Shaft for a servo motor: 10 Nm peak, 3,000 rpm, 450 N radial at the middle of its drive end. Positions count rearward from the flange plane.

- Drive end: 19 k6, 40 long, ahead of 0, with an M6 centre to DIN 332; the customer's hub seats on a square face at 0
- Seal for a 25 mm shaft, lip at 3.75
- Front bearing, 25 bore, from 14.5 to 26.5, pressed on from the front, with a DIN 471 circlip ahead of it
- Rotor core with end plates: 22 bore, from 38 to 102, pressed on from behind
- Rear bearing, 15 bore, from 129 to 140
- Encoder: 1:10 taper, 9.25 across at the shaft's end at 168, drawn in by an M5 screw that reaches 20 deep

Coolant reaches the seal. We make 20,000 a year.

The seats step down from a 29 mm collar, so the front bearing comes on from one end and the rotor core from the other, each against its own face of the collar. That makes it a turned part. C45 hardens well enough for the seal's track and is ground between centres.

A hub needs a truly square face at the flange plane, so an 18.6 mm undercut gives the wheel its run-out. With bending and torque together it is also the most stressed section: 450 N × 20 mm bends it with 14 MPa, and 10 Nm adds 8 MPa of shear. Size is thus set by the fits, not by strength.

The seal track is 24.9, slightly under the bearing's bore, so the bearing slides over it without a scratch. The core's seat is knurled to 22.08, to grip a 22 bore. At the rear, a taper 12 deep takes the encoder, and beyond it an M5 thread runs to 22 from the shaft's end.

The part in build123d (millimetres):

```python
"""Shaft."""

import math
from build123d import *

FRONT_L = 38
SHELL_L = 65
REAR_Z = FRONT_L + SHELL_L
LEAD_IN = 0.5
FRONT_BEARING = (25, 47, 12)
FRONT_BEARING_Z = 14.5
FRONT_SHOULDER_Z = FRONT_BEARING_Z + FRONT_BEARING[2]
SHAFT_GROOVE_D = 23.9
SHAFT_GROOVE_W = 1.3
REAR_BEARING = (15, 35, 11)
REAR_BEARING_Z = 26
SHEET_T, SHEETS, SHELL_STEP = 0.5, 116, 3  # the rotor core's sheets lie level with the stator's, which start 3 behind the front of the motor's shell
STACK_L = SHEETS * SHEET_T
STACK_Z = FRONT_L + SHELL_STEP
STACK_END = STACK_Z + STACK_L
CORE_BORE = 22
CORE_FIT = 0.08
PLATE_T = 3
END_D, END_L, CENTRE_D, CENTRE_THREAD, CENTRE_DRILL, CENTRE_MOUTH = 19, 40, 6, 16, 21, 9.6
K6 = 0.01  # what ISO 286 k6 adds to the shaft end and the journals
TRACK_D, TRACK_END = 24.9, 9.5  # the seal's track lies within 25 h11, so that the bearing passes it untouched
COLLAR_D, NECK_D, TAIL_D, TAIL_Z = 29, 19.5, 14.5, 168
SHOULDER_D, UNDERCUT_D = 24, 18.6  # the square face on which a hub seats, and the wheel's run-out before it
COLLAR_END, CORE_END = STACK_Z - PLATE_T, STACK_END + PLATE_T + 1
JOURNAL_Z = REAR_Z + REAR_BEARING_Z
JOURNAL_END = JOURNAL_Z + REAR_BEARING[2]
TAPER_D = 9.25
TAPER = 1 / 10
TAPER_DEEP = 12
TAIL_THREAD = 22
TAIL_DRILL = 25
CENTRAL_D = 5


def turned(*profile, arc=360):
    """A solid of revolution about z, from corners given as (diameter, z)."""
    with BuildPart() as solid:
        with BuildSketch(Plane.XZ):
            Polygon(*[(d / 2, z) for d, z in profile], align=None)
        revolve(axis=Axis.Z, revolution_arc=arc)
    return solid.part


def ring(inner, outer, z0, z1, arc=360):
    return turned((inner, z0), (outer, z0), (outer, z1), (inner, z1), arc=arc)


PITCH = {2.5: 0.45, 3: 0.5, 4: 0.7, 5: 0.8, 6: 1}  # ISO 261 coarse
POINT = math.tan(math.radians(20)) / 2  # height of a 140 degree drill point, in diameters


def blind_hole(d, deep, drill_d, drilled, z, way):
    """A tapped or reamed hole with the rest of its drilled hole, from the face at z; way is 1 or -1 along z."""
    corners = [(0, 0), (d + LEAD_IN, 0), (d, LEAD_IN / 2), (d, deep), (drill_d, deep), (drill_d, drilled), (0, drilled + POINT * drill_d)]
    return turned(*[(across, z + way * down) for across, down in corners])


def tapped(d, deep, drilled, z, way):
    return blind_hole(d, deep, d - PITCH[d], drilled, z, way)


def shaft_front():
    """The shaft's outline from the drive end to the end of the collar."""
    end, journal = END_D + K6, FRONT_BEARING[0] + K6
    return [(END_D - 2, -END_L), (end, 1 - END_L), (end, 0), (SHOULDER_D, 0), (TRACK_D, 1.5), (TRACK_D, TRACK_END), (journal, TRACK_END + 1), (journal, FRONT_SHOULDER_Z),
            (COLLAR_D - 2 * LEAD_IN, FRONT_SHOULDER_Z), (COLLAR_D, FRONT_SHOULDER_Z + LEAD_IN), (COLLAR_D, COLLAR_END)]


def shaft_rear():
    """The shaft's outline from the encoder end to the collar. The core's seat is knurled."""
    journal, seat = REAR_BEARING[0] + K6, CORE_BORE + CORE_FIT
    return [(TAIL_D - 2 * LEAD_IN, TAIL_Z), (TAIL_D, TAIL_Z - LEAD_IN), (TAIL_D, JOURNAL_END + 1), (journal, JOURNAL_END), (journal, JOURNAL_Z),
            (NECK_D, JOURNAL_Z), (NECK_D, CORE_END + 3), (seat, CORE_END), (seat, COLLAR_END)]


with BuildPart() as shaft:
    add(turned((0, -END_L), *shaft_front(), *reversed(shaft_rear()), (0, TAIL_Z)))
    add(ring(SHAFT_GROOVE_D, COLLAR_D, FRONT_BEARING_Z - SHAFT_GROOVE_W, FRONT_BEARING_Z), mode=Mode.SUBTRACT)
    add(ring(UNDERCUT_D, COLLAR_D, -SHAFT_GROOVE_W, 0), mode=Mode.SUBTRACT)
    add(tapped(CENTRE_D, CENTRE_THREAD, CENTRE_DRILL, -END_L, 1), mode=Mode.SUBTRACT)
    add(turned((0, -END_L), (CENTRE_MOUTH, -END_L), (0, CENTRE_MOUTH * math.cos(math.radians(30)) - END_L)), mode=Mode.SUBTRACT)
    add(turned((0, TAIL_Z), (TAPER_D, TAIL_Z), (TAPER_D - TAPER * TAPER_DEEP, TAIL_Z - TAPER_DEEP), (0, TAIL_Z - TAPER_DEEP)), mode=Mode.SUBTRACT)
    add(tapped(CENTRAL_D, TAIL_THREAD, TAIL_DRILL, TAIL_Z, -1), mode=Mode.SUBTRACT)

result = shaft.part
```
